Above the jet of a flame ionization detector sits an electrode that gathers the flame's ions. The current is only picoamperes, so it may touch nothing but its insulators and its contact. Users take it out and wash it in solvent. It sees the flame, hydrogen, air and water vapour, in surroundings at about 260 °C.

With the jet's tip as zero and heights upward:
- The jet is 2.5 mm in diameter. The flame must burn inside the electrode.
- Two PTFE rings, bore 7.1 mm, hold it: one from 2 to 5, the other from 7.5 to 10.5, clamped together from above.
- A sprung contact comes in from the side at 6.25 and ends 6.5 mm from the axis.
- The metal housing round it has a 10 mm bore below the rings, 16 mm between them and 9 mm above.

One per detector, 1,500 a year.

A plain tube with a collar meets all of this. The 5 mm bore surrounds the flame. The tube starts 1 mm below the jet's tip, so the flame's root is inside it, and runs 18 mm in all.

The collar is 2.5 mm thick and fills the space between the PTFE rings, so clamping them fixes the height. At 13 mm across it meets the contact's tip at mid-thickness and stays 1.5 mm from the housing. The tube is 7 mm outside, an easy fit in the 7.1 mm rings for taking it out by hand. It keeps 1.5 mm from the housing below and 1 mm above.

It is turned from stainless 316 bar in one piece, which avoids a joint in the current's path, and passivated. The steel stands the flame and the solvent. There are no threads or pockets to hold soot.

The model, in FreeCAD:

```python
"""Collector. z = 0 is its lower end, 1 mm below the jet's tip."""

import FreeCAD as App
import Part
from FreeCAD import Vector

Z = Vector(0, 0, 1)

# diameter and length of each step, from the bottom up
steps = [(7, 6), (13, 2.5), (7, 9.5)]
hole_d, hole_depth = 5, 20
end_break = 0.2  # The chamfer on an end

corners, z = [], 0
for d, length in steps:
    corners += [(d / 2, z), (d / 2, z + length)]
    z += length
(r0, _), *middle, (r1, _) = corners

profile = [
    (0, 0),
    (r0 - end_break, 0),
    (r0, end_break),
    *middle,
    (r1, z - end_break),
    (r1 - end_break, z),
    (0, z),
    (0, 0),
]
face = Part.Face(Part.makePolygon([Vector(x, 0, h) for x, h in profile]))
part = face.revolve(Vector(0, 0, 0), Z, 360)

# The hole runs right through
part = part.cut(Part.makeCylinder(hole_d / 2, hole_depth))

result = part
Part.show(result)
```
